Front plate for a breaker's protection unit; 2,000 a year. It fills an opening of 78 x 236 mm in a 3 mm cover. Coordinates run from the opening's lower left corner, depth from the cover's face.

The circuit board's front lies 8 deep. From behind, 2.9 mm tapping screws reach 5.9 mm past it at x = 7.5 and 70.5, y = 13 and 207.

- Display glass: 58.6 x 20.1, centred at (37, 177.25), front 1.2 deep.
- Keys: four, 10.5 square, at x = 11, 29, 47, 65, y = 54.5; one round, 7 diameter, at (64.5, 135.5). Their wider feet end 3 deep and must be held in.
- Reset button: 5.1 diameter, at (36, 229.5).
- State lamps: x = 64.5, y = 110, 118, 126.
- Curve lamps: (17, 136.5), (31, 120), (45, 98.5), (56, 90), (15, 96.5).

No lamp may light its neighbour's window. Scales are printed on. Flame-retardant, finger loads.

Fifteen openings, light guides and screw bosses in one thin plate: an injection moulding in light PC-ABS V0, which also takes print.

It is a shallow tray, 77.4 x 235.4 mm at its rim, which leaves 0.3 mm all round in the cover. The rim ends level with the board's front, at 8 mm, and the screw bosses rest on the board. The front wall runs from 0.5 to 3 mm deep, so the print lies just below the cover's face, and the keys' feet rest against its back and can't come out.

The key windows are 11 mm square, 0.25 mm free at each side; the round one is 7.4 mm and the reset hole 5.3 mm. The display shows through 59 x 20.5 mm.

Behind each lamp window a small tunnel runs back to 6 mm, 2 mm short of the board, and keeps the light to its own hole. Four 6.5 mm bosses take the screws in 2.4 mm holes that stop 1.1 mm below the front, so no screw shows. Walls along the draw taper by 0.5°.

CAD program (FreeCAD, mm):

```python
"""Trip unit face. The opening's lower left corner lies at x = -134, z = 79; y is the depth from the cover's face."""

import math
import FreeCAD as App
import Part
from FreeCAD import Vector

DRAFT = 0.5
TRIP_X = (-136, -54)
TRIP_Z = (77, 317)
DISPLAY_X, DISPLAY_Z = (-126.5, -67.5), (246, 266.5)
KEYS = [(-123 + 18 * i, 133.5) for i in range(4)]
ROUND_KEY, RESET_BUTTON = (-69.5, 214.5), (-98, 308.5)
STATE_LAMPS = [(-69.5, 189 + 8 * i) for i in range(3)]
CURVE_LAMPS = [(-117, 215.5), (-103, 199), (-89, 177.5), (-78, 169), (-119, 175.5)]
TRIP_SCREWS = [(x, z) for x in (-126.5, -63.5) for z in (92, 286)]
TRIP_FACE_Y = (0.5, 3)
BOARD_Y = 8


def outline(u0, u1, v0, v1, radius, height):
    """A rectangular wire with rounded corners, parallel to XY at the height."""
    a0, a1, b0, b1 = u0 + radius, u1 - radius, v0 + radius, v1 - radius

    def line(start, end):
        return Part.makeLine(Vector(*start, height), Vector(*end, height))

    def corner(u, v, angle):
        return Part.makeCircle(radius, Vector(u, v, height), Vector(0, 0, 1), angle, angle + 90)

    return Part.Wire([
        line((a0, v0), (a1, v0)), corner(a1, b0, 270),
        line((u1, b0), (u1, b1)), corner(a1, b1, 0),
        line((a1, v1), (a0, v1)), corner(a0, b1, 90),
        line((u0, b1), (u0, b0)), corner(a0, b0, 180),
    ])


def narrowing(start, end):
    return abs(end - start) * math.tan(math.radians(DRAFT))


def rect(u0, u1, v0, v1, radius, start, end):
    """A rounded block from y = start to y = end; it narrows on the way."""
    d = narrowing(start, end)
    block = Part.makeLoft([
        outline(u0, u1, v0, v1, radius, -start),
        outline(u0 + d, u1 - d, v0 + d, v1 - d, radius - d, -end),
    ], True, True)
    return block.rotated(Vector(0, 0, 0), Vector(1, 0, 0), 90)


def rects(width, height, places, radius, start, end):
    return [rect(x - width / 2, x + width / 2, z - height / 2, z + height / 2, radius, start, end)
            for x, z in places]


def discs(diameter, places, start, end):
    """Round pins from y = start to y = end; they narrow on the way."""
    direction = Vector(0, 1 if end > start else -1, 0)
    return [Part.makeCone(diameter / 2, diameter / 2 - narrowing(start, end), abs(end - start),
                          Vector(x, start, z), direction)
            for x, z in places]


def trip_outline(inset, radius, start, end):
    return rect(TRIP_X[0] + inset, TRIP_X[1] - inset, TRIP_Z[0] + inset, TRIP_Z[1] - inset, radius, start, end)


def make_trip_unit_face():
    front, back = TRIP_FACE_Y
    tunnel = BOARD_Y - 2
    piece = trip_outline(2.3, 2, BOARD_Y, front)
    piece = piece.cut(trip_outline(4.3, 1, BOARD_Y, back))
    piece = piece.fuse(discs(6.5, TRIP_SCREWS, back, BOARD_Y)).removeSplitter()
    piece = piece.cut(discs(2.4, TRIP_SCREWS, BOARD_Y, 1.6))
    tunnels = discs(4.5, CURVE_LAMPS, back, tunnel)  # tunnels keep each lamp's light to its window
    tunnels += rects(5.6, 4.6, STATE_LAMPS, 1.5, back, tunnel)
    piece = piece.fuse(tunnels).removeSplitter()
    windows = [rect(*DISPLAY_X, *DISPLAY_Z, 2, front, tunnel)]
    windows += rects(11, 11, KEYS, 1.5, front, tunnel)
    windows += rects(3.2, 2.2, STATE_LAMPS, 0.5, front, tunnel)
    windows += discs(7.4, [ROUND_KEY], front, tunnel)
    windows += discs(2, CURVE_LAMPS, front, tunnel)
    windows += discs(5.3, [RESET_BUTTON], front, tunnel)
    piece = piece.cut(windows)
    groove = Part.makeBox(TRIP_X[1] - TRIP_X[0], 1.2, 1, Vector(TRIP_X[0], 0, 117.5))
    return piece.cut(groove).removeSplitter()


result = make_trip_unit_face()
Part.show(result)
```
